The case joins a servo motor's end shields, holds its stator and sheds its heat. Datum: front face centre; stations run rearward, angles anticlockwise from the right, seen from the rear.

- Front shield: pilot 99.97 x 9; M4 at radius 59, 60° and every 90°; 4 mm dowel at radius 58, 300°.
- M8 mounting bolts at radius 65, 45° and every 90°, enter that shield from behind: 40 mm free.
- Stator: 104.15 to 104.25 across, stations 76 to 196; top guide key 6 x 12 at 190. Lead duct at 60°, to radius 52, starts at 48.
- Rear shield at 245: pilot 103.97 x 11; M5 at radius 63, 45° and every 90°; dowel at radius 58, 240°.
- Terminal box, 65 square, on top, centred at 211: M4, 45 across, 36 along; lead openings 16 x 10, lengthwise 12.5 right at 224, crosswise 9 left at 228; M4 earth screw 8 left at 198.5.

39 Nm, 117 °C. Stay inside a 130 square. 400 yearly.

One outline runs the whole length, so I extrude it in 6063-T6 and saw it to 245 mm. A 115 mm square leaves 5.5 mm of wall beside the stator, and 12 mm chamfers take off the corners.

The stator's seat is bored and honed to 104, a nominal interference of 0.2. Heated to 180 °C the bore opens by about 0.39, so the stack drops in. Ahead of it the bore is 100 for the front pilot, which leaves a 2 mm shoulder as the stop. A round relief lets the lead duct past that shoulder.

Four corner pockets, 47 long, clear the mounting bolts. Their rounded inner corners leave 4.7 mm of wall to the 100 bore; a 104 bore right through would leave 2.7.

The key's slot and both lead openings go through the top wall, all under the terminal box, which covers them.

The part in CadQuery (millimetres):

```python
"""Case: z runs rearward from its front face, y up.

The _Z constants count from the front shield's front face, PLATE_T ahead of the case; x on the top face counts to the left, seen from the rear.
"""

from math import cos, radians, sin
import cadquery as cq

FRAME, LENGTH, PLATE_T = 115, 265, 10
LEAD_IN, BREAK = 1, 0.5
PITCH = {3: 0.5, 4: 0.7, 5: 0.8, 6: 1, 10: 0.75, 16: 1.5}
TIE_R = 59
TIE_ANGLE = 60
TIE_THREAD_L = 12.5
DOWEL_R = 58
DOWEL_ANGLE = 300
DOWEL_IN_CASE = 7
REAR_DOWEL_ANGLE = 240
DOWEL_PRESS_D = 3.98
CASE_L, CASE_CHAMFER = LENGTH - 2 * PLATE_T, 12
POCKET_L, POCKET_EDGE, POCKET_R, POCKET_FILLET = 47, 34, 16, 4
FRONT_BORE, STATOR_BORE, RUN_OUT_D, RUN_OUT_L = 100, 104, 104.6, 3.5  # the stator's seat is honed, with a run-out at its shoulder
RELIEF_D, RELIEF_REACH, RELIEF_L, BRAKE_LEAD_ANGLE = 32, 52.3, 30, 60  # way for the lead duct past the stator's shoulder
STATOR_KEY = (6, 6, 12)
STATOR_KEY_Z = 200
REAR_SCREW_R = 63
REAR_THREAD_L = 13
STACK_Z = 86
KEY_PRESS = 0.03  # keyways are P9
BOX_Z = 221
BOX_SCREW_PITCH, BOX_THREAD_L = (45, 36), 7
SLOT_L, SLOT_W, SIGNAL_SLOT, POWER_SLOT = 16, 10, (-12.5, 13, 90), (9, 17, 0)  # x, y and angle
LEAD_SLOTS = [SIGNAL_SLOT, POWER_SLOT]
EARTH_SCREW = (8, -12.5)


def polar(r, angle):
    return r * cos(radians(angle)), r * sin(radians(angle))


def disc(d, z0, z1, at=(0, 0)):
    """A round boss, or when cut a bore, between two heights."""
    return cq.Workplane("XY", origin=(*at, z0)).circle(d / 2).extrude(z1 - z0)


def drill_depth(d, thread_l):
    return thread_l + 2 * PITCH[d]


def tapped(places, d, thread_l):
    """The tool for a blind tapped hole down from each of the places."""
    thread = places.circle(d / 2).extrude(-thread_l)
    drill = places.circle((d - PITCH[d]) / 2).extrude(-drill_depth(d, thread_l))
    return thread.union(drill)


def facing_front(z):
    """A face at height z that looks toward the shaft end; angles on it count the other way round."""
    return cq.Plane(origin=(0, 0, z), xDir=(1, 0, 0), normal=(0, 0, -1))


pocket = (
    cq.Workplane("XY", origin=(0, 0, -1))
    .moveTo(POCKET_EDGE + FRAME / 4, POCKET_EDGE + FRAME / 4)
    .rect(FRAME / 2, FRAME / 2)
    .extrude(POCKET_L + 1)
    .edges("|Z").fillet(POCKET_R)
    .faces(">Z").edges().fillet(POCKET_FILLET)
)
shoulder = STACK_Z - PLATE_T
case = (
    cq.Workplane("XY")
    .rect(FRAME, FRAME)
    .extrude(CASE_L)
    .edges("|Z").chamfer(CASE_CHAMFER)
    .cut(disc(FRONT_BORE, 0, shoulder))
    .cut(disc(STATOR_BORE, shoulder, CASE_L))
    .cut(disc(RUN_OUT_D, shoulder, shoulder + RUN_OUT_L))
    .faces("<Z or >Z").edges("%CIRCLE").chamfer(LEAD_IN)
)
for angle in (0, 90, 180, 270):
    case = case.cut(pocket.rotate((0, 0, 0), (0, 0, 1), angle))
case = case.cut(disc(RELIEF_D, shoulder - RELIEF_L, shoulder, polar(RELIEF_REACH - RELIEF_D / 2, BRAKE_LEAD_ANGLE)))

ties = cq.Workplane(facing_front(0)).polarArray(TIE_R, -TIE_ANGLE, 360, 4)
rear_screws = cq.Workplane("XY", origin=(0, 0, CASE_L)).polarArray(REAR_SCREW_R, 45, 360, 4)
case = (
    case
    .cut(tapped(ties, 4, TIE_THREAD_L))
    .cut(tapped(rear_screws, 5, REAR_THREAD_L))
    .cut(disc(DOWEL_PRESS_D, 0, DOWEL_IN_CASE + BREAK, polar(DOWEL_R, DOWEL_ANGLE)))
    .cut(disc(DOWEL_PRESS_D, CASE_L - DOWEL_IN_CASE - BREAK, CASE_L, polar(DOWEL_R, REAR_DOWEL_ANGLE)))
)

top = cq.Plane(origin=(0, FRAME / 2, BOX_Z - PLATE_T), xDir=(-1, 0, 0), normal=(0, 1, 0))
for x, y, angle in LEAD_SLOTS:
    case = case.cut(cq.Workplane(top).pushPoints([(x, y)]).slot2D(SLOT_L, SLOT_W, angle).extrude(-FRAME / 4))
keyway = (
    cq.Workplane(top)
    .pushPoints([(0, STATOR_KEY_Z - BOX_Z)])
    .slot2D(STATOR_KEY[2], STATOR_KEY[0] - KEY_PRESS, 90)
    .extrude(-FRAME / 4)
)
earth_hole = cq.Workplane(top).pushPoints([EARTH_SCREW]).circle(4 / 2).extrude(-FRAME / 4)
box_screws = cq.Workplane(top).rarray(*BOX_SCREW_PITCH, 2, 2)
case = case.cut(keyway).cut(earth_hole).cut(tapped(box_screws, 4, BOX_THREAD_L))

result = case
```
